Top cover of a robotic lawn mower: sheds rain, carries the controls and feels hands. Origin: ground under mid-axle; x forward, z up.

- Chassis: 394 wide, x -141 to 355, rim z 112.5; 12 mm axles emerge at z 120.
- Posts (-94, ±186), top z 160, and (266, ±165), top z 138: hollow, tops 3 thick with slots 6.8 wide. Springs on them are 14 high; the rear ones carry 1 mm rings, held down.
- Pressed, the cover sinks 2 and works plungers at (-91, 157/-153, 195) and (274, 133/-139, 164).
- Lifted, its rear rises 4 first and frees levers at (-75, ±152, 196).
- Controls on a flat at z 197.5: panel screws (-61/33, ±53); front cover screws (68, ±34/±55), (104, ±26); lid hinge x 84, z 215; button stems, 5 mm, (-101, ±28).
- The lid's arms, 4.5 wide at y ±24/±44, dip through this flat; below it lies a sealed cover, top z 173, cut back to x -88 within y ±62 for the button's guides and stop switches.
- Also carried: lid magnets 6 x 3 (-92, ±86); stop switch brackets, screws (-89, ±39.5/±50.5), z 187; cable clip, screw (-7, -15), z 184; badge 37 x 122, middle x 198; M4 rain pins in the rear wall, y ±5.5, z 178.
- Buffers on the chassis, front x 331.5, y ±16, top z 130, take knocks on the cover's nose.
- 60 N hand; sun; 10,000 yearly.

ASA stands the sun, and one moulding with a 3 mm wall replaces a cover with many brackets. The skirt is 400 mm wide and ends just above the chassis's rim. Slots, open below, clear the axles.

Four hanging posts end in 6.1 mm stubs that slide in the slots as the shell warms. A screw from below keeps each one in. At the front the spring presses the shell up against the screw's head. The rear stubs are 4 mm longer, so there the shell only rests on the rings and can rise 4 mm before it takes the mower along.

Pads hang 0.5 mm over the plungers, and press them by 1.5 when the shell is right down. Two more rest on the levers.

The controls lie in a sunk dish. A 6 mm kerb keeps water from the panel's electronics, and a 20 mm spout drains the dish to the rear. Water also falls through the four slots for the lid's arms, 50 by 5 mm, on to the sealed cover below. Cradles for the hinge and long guides for the button's stems are part of its floor.

The part in FreeCAD (millimetres):

```python
"""Top shell."""

import math
import FreeCAD as App
import Part
from FreeCAD import Vector

DRAFT = 0.6
SIDES = (1, -1)  # left, right
AXLE_Z = 120
AXLE_D = 12
NOSE_X = 60.5
TOWER_TOP = 3
SHELL_TOWERS = [(-94, 186, 160), (-94, -186, 160), (266, 165, 138), (266, -165, 138)]
BUFFER_X = 331.5
BUFFER_Y = 16
BUFFER_GAP = 0.5
PILOT = {2.2: 1.7, 2.9: 2.3, 4.2: 3.3}  # holes for thread-forming screws
SHELL_WALL, SKIRT_Z, SHELL_HALF, SHELL_TRAVEL = 3, 116, 200, 2
SHELL_NOSE_R = 296
LIP_H, LIP_T, LIP_FROM, LIP_TO = 2.5, 2, -100, 130  # the skirt hangs lower behind the bumper
SHELL_SIDES = [(SKIRT_Z, 0, -139, 690, 72), (165, 1.7, -135, 700, 105), (220, 3.8, -124, 850, 135)]  # height, lean of sides and nose, rear, its radius, front corners
SHELL_ROWS = [  # x, crown; y and z of the crease's foot; y and z of its ridge; z at the edge
    (-150, 197.5, 121, 196, 137, 203, 187.5),
    (-100, 203, 119, 199, 136, 205.5, 188),
    (-50, 207.5, 116, 201, 135.5, 208, 188),
    (0, 210, 113, 202.5, 135, 209, 187),
    (50, 211.5, 110, 203, 134, 209.5, 185.5),
    (100, 212, 108, 203.5, 133, 209, 183),
    (150, 211, 106, 202.5, 131, 207, 179),
    (200, 205.5, 104, 198, 127, 201.5, 172.5),
    (250, 192.5, 101, 187, 119, 190, 160),
    (300, 172.5, 94, 167.5, 103, 169, 135),
    (350, 145, 80, 138.5, 81.5, 138.7, 100),
    (400, 110, 62, 104, 64, 104.2, 58),
]
SHELL_SPRING = (1, 12.4, 4, 20, 14)
SHELL_RISE = 4  # a hand under the shell's rear raises it so far off its springs, and opens the rear lift switches, before the mower hangs on the rear screws
SEAT_RING = (10, 16, 1)  # DIN 988; one lies on each rear spring, and the shell rests on it by its weight
BADGE_X, BADGE_L, BADGE_W = 198, 37, 122
PRESSURE_REAR, PRESSURE_FRONT = (-88, 155, 174.5), (136, 154.5)  # a switch by each post: x, y, z on the inner cover; y, z on the battery tray
LIFT_REAR = (-60, 152)  # x and y of a lift switch by each rear post, on the inner cover
CLIP_AT = (-18, -15)
CLIP_Z = 181.4
CLIP_T = 1.2
CLIP_REACH = 11
DISH_Z = 197.5
LID_REAR, LID_HALF, LID_TAPER, LID_FRONT = -122, 107, 4.7, 133
HINGE_X = 84
HINGE_Z = 215
HINGE_YS = (44, 24, -24, -44)
ARM_T = 4.5
STUB_D = 5
ARM_SLOT = (47, 97)  # in the dish's floor
MAGNET_AT, MAGNET_BORE, MAGNET_SUNK = (-92, 86), 6.2, 0.3
FRONT_COVER_SCREWS = [(x, s * y) for x, y in ((68, 55), (68, 34), (104, 26)) for s in SIDES]
SPOUT_W = 20  # the dish drains through its rear rim
RAIN_AT, RAIN_Y, RAIN_LEAN, RAIN_WALL, RAIN_HOLE = (-133.15, 178), 5.5, 7, 3.5, 4.3  # x and z of a flat on the rear wall, in the open and under the spout
STEM_AT = (-101, 28)
STEM_D = 5
STEM_END = 168
STOP_SWITCH_Y = 45
CONSOLE_X = -14
CONSOLE_L = 112
CONSOLE_W = 124
CONSOLE_WALL = 2.5
CONSOLE_SCREWS = [(CONSOLE_X + dx, y) for dx in (-47, 47) for y in (-53, 53)]
KERB_H, KERB_T, KERB_GAP = 6, 1.8, 0.6  # it stands inside the console and keeps water off the boards
RIBBON_Y = -18
KEYS_X = -36
BUZZER_AT = (-2, 36)
SWITCH_T = 6.4
SWITCH_FREE = 9.2
PLUNGER_X = -2.5
SWITCH_PRESS = 1.5
LEVER_PIVOT = (-8.5, 8.3)
LEVER_L = 24
LEVER_T = 0.3
LEVER_EYE = 0.9
LEVER_REST = 6  # degrees off the case, under the shell; the contact is closed up to 7.5 and open from 13
ANGLE_HOLES_Z = 11
ANGLE_SCREWS = (9, 11)
BATTERY_X = 237.5
BATTERY = (60, 210, 56)
TRAY_T = 3
PH = 2
KEY_BOARD_PLUGS = {"main": (18, 24, 6, PH), "display": (17, RIBBON_Y, 16, 1)}
CONSOLE_HOLE = (KEYS_X + KEY_BOARD_PLUGS["main"][0], KEY_BOARD_PLUGS["main"][1])
CONSOLE_HOLE_D = 20

X, Y, Z = Vector(1, 0, 0), Vector(0, 1, 0), Vector(0, 0, 1)
UPRIGHT = App.Placement(Vector(), App.Rotation(Vector(1, 1, 1), 120))  # x along Y, y along Z


def lean(height, angle=DRAFT):
    return abs(height) * math.tan(math.radians(angle))


def line(a, b):
    return Part.LineSegment(a, b).toShape()


def arc(a, b, c):
    return Part.Arc(a, b, c).toShape()


def between(*levels, ruled=True):
    """A solid through outlines, each given as (wire, z)."""
    return Part.makeLoft([wire.translated(Vector(0, 0, z)) for wire, z in levels], True, ruled, False, 8)


def walled(outline, root, end, grow=0.0, angle=DRAFT):
    """outline(grow) at the height root, narrowing toward the height end."""
    return between((outline(grow), root), (outline(grow - lean(end - root, angle)), end))


def post(x, y, root, end, d, angle=DRAFT):
    """A boss or a core pin: d across at its end, wider at its root."""
    return Part.makeCone(d / 2 + lean(end - root, angle), d / 2, abs(end - root), Vector(x, y, root), Vector(0, 0, end - root))


def rod(start, way, length, d):
    return Part.makeCylinder(d / 2, length, Vector(*start), way)


def pilot(x, y, mouth, end, screw):
    """The cored hole for a thread-forming screw."""
    r = PILOT[screw] / 2 + 0.05
    return Part.makeCone(r, r - lean(end - mouth, 0.5), abs(end - mouth), Vector(x, y, mouth), Vector(0, 0, end - mouth))


def oblong(x, y, length, width, r=0.0, turn=0.0):
    a, b = length / 2, width / 2
    if r:
        c = r * (1 - math.sqrt(0.5))
        edges = []
        for s in SIDES:
            p = [Vector(s * u, s * v, 0) for u, v in ((a, r - b), (a, b - r), (a - c, b - c), (a - r, b), (r - a, b), (c - a, b - c), (-a, b - r))]
            edges += [line(p[0], p[1]), arc(p[1], p[2], p[3]), line(p[3], p[4]), arc(p[4], p[5], p[6])]
        outline = Part.Wire(edges)
    else:
        outline = Part.makePolygon([Vector(u, v, 0) for u, v in ((-a, -b), (a, -b), (a, b), (-a, b), (-a, -b))])
    outline.rotate(Vector(), Z, turn)
    outline.translate(Vector(x, y, 0))
    return outline


def pad(x, y, root, end, length, width, turn=0.0, angle=DRAFT):
    """A block or a pocket: length by width at its end, wider at its root."""
    more = lean(end - root, angle)
    return between((oblong(x, y, length + 2 * more, width + 2 * more, turn=turn), root), (oblong(x, y, length, width, turn=turn), end))


def rib(a, b, root, end, t=2.0):
    return pad((a[0] + b[0]) / 2, (a[1] + b[1]) / 2, root, end, math.dist(a, b), t, turn=math.degrees(math.atan2(b[1] - a[1], b[0] - a[0])))


def block(x0, x1, y0, y1, z0, z1):
    return Part.makeBox(abs(x1 - x0), abs(y1 - y0), abs(z1 - z0), Vector(min(x0, x1), min(y0, y1), min(z0, z1)))


def shield(half, rear, rear_r, front, front_r, corners, grow=0.0, taper=0.0):
    """Straight sides, closing in by taper degrees, between a rear arc and a front arc."""
    angle = math.radians(taper)
    start = Vector(rear - grow - 1, half + grow, 0)
    along = Vector(math.cos(angle), -math.sin(angle), 0)
    inward = Vector(-math.sin(angle), -math.cos(angle), 0)

    def rounding(hub_x, hub_r, r, way):
        """A rounded corner: its end on the arc, its middle, its end on the side."""
        hub = Vector(hub_x, 0, 0)
        inset = start + inward * r - hub
        run = inset.dot(along)
        reach = way * math.sqrt((hub_r - r) ** 2 - inset.dot(inset) + run ** 2)
        centre = hub + inset + along * (reach - run)
        on_arc = hub + (centre - hub) * (hub_r / (hub_r - r))
        on_side = centre - inward * r
        out = on_arc + on_side - centre * 2
        return on_arc, centre + out * (r / out.Length), on_side

    a, b, c = rounding(rear + rear_r, rear_r + grow, corners[0] + grow, -1)
    f, e, d = rounding(front - front_r, front_r + grow, corners[1] + grow, 1)
    a2, b2, c2, d2, e2, f2 = [Vector(p.x, -p.y, 0) for p in (a, b, c, d, e, f)]
    return Part.Wire([
        arc(a2, Vector(rear - grow, 0, 0), a),
        arc(a, b, c),
        line(c, d),
        arc(d, e, f),
        arc(f, Vector(front + grow, 0, 0), f2),
        arc(f2, e2, d2),
        line(d2, c2),
        arc(c2, b2, a2),
    ])


def u_slot(r, rise, y0, y1, z=AXLE_Z):
    """A round-ended slot across a side wall, about the axle, open upward or downward."""
    flare = lean(rise, 3)
    points = [Vector(r, y0, z), Vector(r + flare, y0, z + rise), Vector(-r - flare, y0, z + rise), Vector(-r, y0, z)]
    edges = [line(p, q) for p, q in zip(points, points[1:])]
    edges.append(arc(points[3], Vector(0, y0, z - math.copysign(r, rise)), points[0]))
    return Part.Face(Part.Wire(edges)).extrude(Vector(0, y1 - y0, 0))


def switch_places():
    """Where each switch bracket stands: the middle of its upright's foot, the switch on its +X side. Two on the inner cover, two hanging under the dish."""
    (x, y, z), stop_z = PRESSURE_REAR, STEM_END + SWITCH_FREE - SWITCH_PRESS + ANGLE_HOLES_Z
    return [*[App.Placement(Vector(x, s * y, z), App.Rotation(Z, 180)) for s in SIDES],
            *[App.Placement(Vector(STEM_AT[0] + SWITCH_T / 2, s * STOP_SWITCH_Y, stop_z), App.Rotation(Y, 180)) for s in SIDES]]


def on_bracket(place):
    return place * App.Placement(Vector(0, 0, ANGLE_HOLES_Z), App.Rotation()) * UPRIGHT


def pressure_seats():
    """Rear pressure switches on their brackets, front pressure switches on the battery tray."""
    tray_x = BATTERY_X + BATTERY[0] / 2 + 0.5 + TRAY_T
    on_tray = [App.Placement(Vector(tray_x, s * PRESSURE_FRONT[0], PRESSURE_FRONT[1]), App.Rotation()) * UPRIGHT for s in SIDES]
    return [on_bracket(place) for place in switch_places()[:2]] + on_tray


def lever_places():
    """The brackets of the two rear lift switches, whose levers point to the rear."""
    return [App.Placement(Vector(LIFT_REAR[0], s * LIFT_REAR[1] - SWITCH_T / 2, PRESSURE_REAR[2]), App.Rotation(Z, 90)) for s in SIDES]


def lever_pivots():
    """X runs along the lever, as the shell holds it."""
    return [on_bracket(place) * App.Placement(Vector(*LEVER_PIVOT, SWITCH_T / 2), App.Rotation(Z, LEVER_REST)) for place in lever_places()]


def angle_screws(place):
    return [place.multVec(Vector(-ANGLE_SCREWS[0], s * ANGLE_SCREWS[1] / 2, 0)) for s in SIDES]


def ring_top(z):
    """Over a rear tower of that height: where the seat ring meets the keeper's lip and the shell's ribs."""
    return z + SHELL_SPRING[4] + SEAT_RING[2]


def shell_top(under=0.0):
    """All that lies under the shell's top, or under a skin that far inside it."""
    sections = []
    half = SHELL_HALF + 5
    for k, (x, crown, foot_y, foot_z, ridge_y, ridge_z, edge) in enumerate(SHELL_ROWS):
        a, b = SHELL_ROWS[max(k - 1, 0)], SHELL_ROWS[min(k + 1, len(SHELL_ROWS) - 1)]
        drop = under * math.hypot(1, (b[1] - a[1]) / (b[0] - a[0]))
        belly = (ridge_z + edge) / 2 + (ridge_z - edge) * 0.08

        def flank(s):
            """Foot, ridge, belly, edge and bottom of one side."""
            return [Vector(x, s * foot_y, foot_z - drop),
                    Vector(x, s * ridge_y, ridge_z - drop),
                    Vector(x, s * (ridge_y + half) / 2, belly - drop * 1.05),
                    Vector(x, s * half, edge - drop * 1.1),
                    Vector(x, s * half, 30)]

        p, q = flank(1), flank(-1)
        sections.append(Part.Wire([
            arc(q[0], Vector(x, 0, crown - drop), p[0]),
            line(p[0], p[1]),
            arc(p[1], p[2], p[3]),
            line(p[3], p[4]),
            line(p[4], q[4]),
            line(q[4], q[3]),
            arc(q[3], q[2], q[1]),
            line(q[1], q[0]),
        ]))
    return Part.makeLoft(sections, True, False, False, 8)


def shell_body(under=0.0):
    levels = [(shield(SHELL_HALF - tilt, rear, rear_r, NOSE_X + SHELL_NOSE_R - tilt, SHELL_NOSE_R - tilt, (7, corner), -under), z - (under > 0) * (z == SKIRT_Z)) for z, tilt, rear, rear_r, corner in SHELL_SIDES]
    return between(*levels, ruled=False).common(shell_top(under)).Solids[0]


def lid_outline(grow=0.0, side=0.0, front=0.0, rear=0.0):
    return shield(LID_HALF + side, LID_REAR - rear, 600, LID_FRONT + front, 135 + side / 2, (9, 68 + side * 0.6), grow, LID_TAPER)


def dish(grow=0.0):
    """The hollow in which the lid lies; it opens out into a moat at the front."""
    return between((lid_outline(grow + 1.5), DISH_Z - grow), (lid_outline(grow + 1.5, 9, 28, 0.6), DISH_Z + 18))


def badge_outline(grow=0.0):
    return oblong(BADGE_X, 0, BADGE_L + 2 * grow, BADGE_W + 2 * grow, 4.5 + grow)


RAIN_FLAT = App.Placement(Vector(RAIN_AT[0], 0, RAIN_AT[1]), App.Rotation(Y, RAIN_LEAN)).toMatrix()  # X points into the shell


def console_room(grow=0.0):
    return oblong(CONSOLE_X, 0, CONSOLE_L - 2 * CONSOLE_WALL + 2 * grow, CONSOLE_W - 2 * CONSOLE_WALL + 2 * grow, 4 + grow)


def stub_end(x, z):
    """Where a shell screw's head bears: level with the underside of a front tower's top, and the shell's rise below a rear one's."""
    return z - TOWER_TOP - (SHELL_RISE if x < 0 else 0)


def shoulder_edges(part):
    """Where the top meets the sides."""
    upright = []
    for f in part.Faces:
        u0, u1, v0, v1 = f.ParameterRange
        if abs(f.normalAt((u0 + u1) / 2, (v0 + v1) / 2).z) < 0.3:
            upright.append(f)
    return [e for f in upright for e in f.Edges if e.CenterOfMass.z > SKIRT_Z + 5 and sum(any(e.isSame(o) for o in g.Edges) for g in upright) == 1]


def dish_holes():
    """x, y and diameter: screws, and inside the kerb the console's cable and the buzzer's sound."""
    return [*[(x, y, 3.3) for x, y in CONSOLE_SCREWS + FRONT_COVER_SCREWS], (*CONSOLE_HOLE, CONSOLE_HOLE_D), (KEYS_X + BUZZER_AT[0], BUZZER_AT[1], 12)]


w, floor = SHELL_WALL, DISH_Z - SHELL_WALL
body = shell_body()
shell = body.makeFillet(3, shoulder_edges(body))
spout = pad(LID_REAR - 8, 0, DISH_Z + 6, DISH_Z, 20, SPOUT_W, angle=10)
shell = shell.cut(dish().fuse(spout).removeSplitter())
shell = shell.cut(shell_body(w).cut(dish(w)))
shell = shell.cut(between((badge_outline(0.2), 190), (badge_outline(0.5), 215)).cut(shell_top(0.8)))
shell = shell.fuse([block(LIP_FROM, LIP_TO, s * (SHELL_HALF - LIP_T - 0.1), s * (SHELL_HALF - 0.1), SKIRT_Z - LIP_H, SKIRT_Z + 0.5) for s in SIDES])
shell = shell.cut([u_slot(AXLE_D / 2 + 2, -10, s * 190, s * 205, AXLE_Z + SHELL_TRAVEL) for s in SIDES])
shell = shell.fuse(block(0, RAIN_WALL, -2 * RAIN_Y, 2 * RAIN_Y, -7, 10).transformed(RAIN_FLAT))
shell = shell.cut([rod((-1, s * RAIN_Y, 0), X, RAIN_WALL + 2, RAIN_HOLE).transformed(RAIN_FLAT) for s in SIDES])

# posts with spring seats, pads over the pressure and lift switches, and the nose's buffer ribs
hanging = []
for x, y, z in SHELL_TOWERS:
    seat, span = (ring_top(z), 12) if x < 0 else (z + SHELL_SPRING[4], 13)
    grips = [pad(x, y, seat + 0.5, seat - 2.5, SHELL_SPRING[1] - 2 * SHELL_SPRING[0] - 0.1, 1.2, turn=a) for a in (45, 135) if x > 0]  # they hold a front spring while the shell is set on
    stub = post(x, y, z + SHELL_TRAVEL + 1, stub_end(x, z), 6.1, 0.5)
    stub = stub.makeChamfer(0.3, [min(stub.Edges, key=lambda e: e.CenterOfMass.z)])
    hanging.append(post(x, y, 210, z + SHELL_TRAVEL, 8.6).fuse([stub, *grips, *[pad(x, y, 210, seat, span, 1.6, turn=a) for a in (45, 135)]]))
for seat in pressure_seats():
    tip = seat.multVec(Vector(PLUNGER_X, SWITCH_FREE, SWITCH_T / 2))
    hanging.append(pad(tip.x, tip.y, 212, tip.z + SHELL_TRAVEL - SWITCH_PRESS, 3, 8))
for pivot in lever_pivots():
    tip = pivot.multVec(Vector(LEVER_L, LEVER_T - LEVER_EYE, 0))
    hanging.append(pad(tip.x, tip.y, 212, tip.z, 8, 2))
hanging += [rib((BUFFER_X + BUFFER_GAP + 0.15, y), (NOSE_X + SHELL_NOSE_R - w, y), 160, SKIRT_Z + 3, 1.8) for y in (BUFFER_Y, -BUFFER_Y)]
skin = shell_top(w / 2)
shell = shell.fuse([piece.common(skin) for piece in hanging])
shell = shell.cut([pilot(x, y, z - TOWER_TOP, z - TOWER_TOP + 31, 4.2) for x, y, z in SHELL_TOWERS])
shell = shell.cut([post(x, y, stub_end(x, z), z + SHELL_TRAVEL, 4.25, 0.5) for x, y, z in SHELL_TOWERS])  # no thread is formed in the thin stub

# floor of the dish: the console's kerb, hinge cradles, button guides, magnet seats
kerb = walled(console_room, floor + 1, DISH_Z + KERB_H, -KERB_GAP, 2)
shell = shell.fuse(kerb.cut(walled(console_room, DISH_Z + KERB_H + 1, floor, -KERB_GAP - KERB_T)))
for arm in HINGE_YS:
    y = arm + math.copysign(ARM_T / 2 + 1.9, arm)
    shell = shell.fuse(pad(HINGE_X, y, floor + 1, HINGE_Z + 2, 12, 3.2))
    shell = shell.cut([rod((HINGE_X, y - 3, HINGE_Z), Y, 6, STUB_D + 0.3), pad(HINGE_X, y, HINGE_Z + 3, HINGE_Z, STUB_D + 0.3, 6, angle=3)])
    shell = shell.cut(pad(sum(ARM_SLOT) / 2, arm, DISH_Z, floor - 1, ARM_SLOT[1] - ARM_SLOT[0], ARM_T + 0.6))
for s in SIDES:
    shell = shell.fuse(post(STEM_AT[0], s * STEM_AT[1], floor + 1, STEM_END, STEM_D + 4))
    shell = shell.cut(post(STEM_AT[0], s * STEM_AT[1], DISH_Z, STEM_END, STEM_D + 0.6))
    shell = shell.fuse(post(MAGNET_AT[0], s * MAGNET_AT[1], floor + 1, DISH_Z + 3, 9))
    shell = shell.cut(rod((MAGNET_AT[0], s * MAGNET_AT[1], DISH_Z - MAGNET_SUNK), Z, 4, MAGNET_BORE))
clip = (CLIP_AT[0] + CLIP_REACH, CLIP_AT[1])
shell = shell.fuse(post(*clip, floor + 1, CLIP_Z + 2 * CLIP_T + 0.2, 8.6))
shell = shell.cut(pilot(*clip, CLIP_Z + 2 * CLIP_T + 0.2, floor + 1, 4.2))
seats = [p for place in switch_places()[2:] for p in angle_screws(place)]
shell = shell.fuse([post(p.x, p.y, floor + 1, p.z, 6.5) for p in seats])
shell = shell.cut([pilot(p.x, p.y, p.z, p.z + 9.3, 2.9) for p in seats])
shell = shell.cut([rod((x, y, floor), Z, w, d) for x, y, d in dish_holes()])

result = shell
Part.show(result)
```
